A welded robot hull needs a member across its front end, between two top rails whose inner faces are 564 mm apart. The rails are 40 mm high, and an equipment tray lies across their tops and must also rest on this member. A 7 kg camera stands on the tray just above it; take 5 g on rough ground, or 340 N at mid-span. The hull's front wall lies ahead, and a battery that is lowered in from above starts 54 mm behind that wall. The frame is welded all round and then powder coated. We build 20 a year.

The member must fill a 564 mm gap, lie level with the rails and leave the battery room to pass. A standard 40 × 40 × 3 mm tube in S235 does all three. It is as high as the rails, and leaves 14 mm to the battery. It only needs sawing square to 564 mm, which suits 20 a year.

At mid-span, 340 N gives 340 × 564 / 4 = 48 N·m. With a section modulus of 4,800 mm³ that is 10 MPa, and the tube sags less than 0.1 mm. A lighter section would carry the load, but this one shares its stock with the rails.

Both ends are closed by the rails' walls once welded. A 3.5 mm hole in the underside, 141 mm from the middle, lets hot gas out during welding and coating. It faces down, so the tray's seat stays whole.

The part in FreeCAD (millimetres):

```python
"""Front tube."""

import math

import FreeCAD as App
import Part
from FreeCAD import Vector

HULL_W = 326
HULL_T = 4
INSIDE_W = HULL_W - HULL_T
TUBE = 40
TUBE_WALL = 3


def rounded_rectangle(width, height, radius):
    """Face in the YZ plane, centred on the origin."""
    y = width / 2
    z = height / 2
    r = radius
    m = r * (1 - math.sqrt(0.5))  # from the sharp corner to the middle of the arc
    edges = [
        Part.LineSegment(Vector(0, -y + r, -z), Vector(0, y - r, -z)),
        Part.Arc(Vector(0, y - r, -z), Vector(0, y - m, -z + m), Vector(0, y, -z + r)),
        Part.LineSegment(Vector(0, y, -z + r), Vector(0, y, z - r)),
        Part.Arc(Vector(0, y, z - r), Vector(0, y - m, z - m), Vector(0, y - r, z)),
        Part.LineSegment(Vector(0, y - r, z), Vector(0, -y + r, z)),
        Part.Arc(Vector(0, -y + r, z), Vector(0, -y + m, z - m), Vector(0, -y, z - r)),
        Part.LineSegment(Vector(0, -y, z - r), Vector(0, -y, -z + r)),
        Part.Arc(Vector(0, -y, -z + r), Vector(0, -y + m, -z + m), Vector(0, -y + r, -z)),
    ]
    return Part.Face(Part.Wire([e.toShape() for e in edges]))


def tube_section(width, height, wall):
    """EN 10219 hollow section, across X."""
    outer = rounded_rectangle(width, height, 1.5 * wall)
    inner = rounded_rectangle(width - 2 * wall, height - 2 * wall, 0.5 * wall)
    return outer.cut(inner).Faces[0]


width = TUBE
height = TUBE
wall = TUBE_WALL
length = 2 * (INSIDE_W - TUBE)

section = tube_section(width, height, wall)
section.translate(Vector(-length / 2, 0, 0))
tube = section.extrude(Vector(length, 0, 0))
tube = tube.cut(Part.makeCylinder(3.5 / 2, height, Vector(length / 4, 0, 0), Vector(0, 0, -1)))

result = tube
Part.show(result)
```
